Two breaker levers stand side by side and must switch as one under a single hand movement. Design the piece that joins them.

The levers turn on a common axis, which is the datum. Each is 12.7 mm wide, and their middles are 25.4 mm apart, so 12.7 mm is free between them. They are 6.8 mm thick up to 11 mm out from the axis and taper to 6 mm at the tip, 17.8 mm out. A 3 mm pin, 24 mm long, is pressed into both levers 13.5 mm out and crosses the space between them.

The hand may push with 60 N on one lever alone; half of that, 30 N, then has to reach the other. The levers swing 19° to each side of straight out. The case's flat front lies 8.5 mm from the axis, and nothing may stand more than 28 mm out. Use is indoors at up to 40 °C. We build 300,000 breakers a year, with one of these in each.

Both levers have to keep the same angle, so the tie embraces them closely. It is blanked from 0.6 mm DC01 steel and folded on all four sides, which suits 300,000 a year, then case-hardened and blackened.

The flat middle lies between the levers. Two long flanges run out from it, 6.9 mm apart inside, which leaves only about 0.14 mm of play where the lever is thickest between them. They are 35 mm long and so cover 17.5 − 6.35 = 11.2 mm of each lever's 12.7 mm width.

Two short side tabs have 3.1 mm holes for the 3 mm pin, which keeps the tie from lifting off. The tabs measure 12.4 mm over their outer faces and centre the tie in the 12.7 mm space.

The flanges end 11.3 mm out from the axis. At full swing their lower edge is still 11.3 × cos 19° − 4.05 × sin 19° = 9.4 mm out, 0.9 mm clear of the case. The flat also has a 3.6 mm hole.

The part in build123d (millimetres):

```python
"""Handle tie."""

from build123d import *

PITCH = 25.4  # 1 inch a pole, as the bus straps of a bolt-on panelboard
LEVER_T = 6.8
PIN_OUT = 13.5
TIE_T, TIE_R, TIE_L, TIE_HOLE = 0.6, 0.6, 35, 3.6
TIE_FACE, TIE_WING, TIE_TAB_END, TIE_TAB_W = 17.7, (16, 11.3), 10.6, 5.4  # out from the handle's axis
TIE_BEND = (5, LEVER_T / 2 + 0.05 - TIE_R)  # half sizes of the tie's flat middle
TIE_EYE = 3.1


def outline(corners):
    """A face from corners (x, y), or (x, y, radius) where they are rounded."""
    with BuildSketch() as sketch:
        Polygon(*[c[:2] for c in corners], align=None)
        for x, y, radius in [c for c in corners if len(c) == 3]:
            fillet(sketch.vertices().sort_by_distance((x, y, 0))[0], radius)
    return sketch.face()


def flange(origin, along, up, width, thickness, radius, corners):
    """A square bend from a sheet's edge, and the flat beyond it (x along the edge, y on from the bend)."""
    edge = Plane(origin, x_dir=along, z_dir=up)  # on the sheet's inner face; y points off the edge
    with BuildPart() as bent:
        with BuildSketch(Plane.XZ):
            with Locations((0, -thickness / 2)):
                Rectangle(width, thickness)
        revolve(axis=Axis((0, 0, radius), (1, 0, 0)), revolution_arc=90)
        with BuildSketch(Plane.XZ.offset(-radius)):
            add(outline([(c[0], c[1] + radius, *c[2:]) for c in corners]))
        extrude(amount=thickness, dir=(0, 1, 0))
    return bent.part.moved(edge.location)


def tab(width, length, radius=0.6):
    return [(-width / 2, 0), (width / 2, 0), (width / 2, length, radius), (-width / 2, length, radius)]


TIE_BENT = TIE_FACE - TIE_T - TIE_R  # where the tie's bends end
TIE_TAB = tab(TIE_TAB_W, TIE_BENT - TIE_TAB_END, 1.5)
TIE_FLANGE = [(-TIE_BEND[0], 0), (TIE_BEND[0], 0), (TIE_BEND[0], TIE_BENT - TIE_WING[0]), (TIE_L / 2, TIE_BENT - TIE_WING[0], 0.5),
              (TIE_L / 2, TIE_BENT - TIE_WING[1], 0.5), (-TIE_L / 2, TIE_BENT - TIE_WING[1], 0.5),
              (-TIE_L / 2, TIE_BENT - TIE_WING[0], 0.5), (-TIE_BEND[0], TIE_BENT - TIE_WING[0])]

x = TIE_T - TIE_FACE
with BuildPart() as tie:
    with BuildSketch(Plane.YZ.offset(-TIE_FACE)):
        Rectangle(2 * TIE_BEND[1], 2 * TIE_BEND[0])
        Circle(TIE_HOLE / 2, mode=Mode.SUBTRACT)
    extrude(amount=TIE_T)
    for way in (1, -1):
        add(flange((x, way * TIE_BEND[1], 0), (0, 0, -way), (1, 0, 0), 2 * TIE_BEND[0], TIE_T, TIE_R, TIE_FLANGE))
        add(flange((x, 0, way * TIE_BEND[0]), (0, way, 0), (1, 0, 0), TIE_TAB_W, TIE_T, TIE_R, TIE_TAB))
    with Locations((-PIN_OUT, 0)):
        Cylinder(TIE_EYE / 2, PITCH, mode=Mode.SUBTRACT)

result = tie.part
```
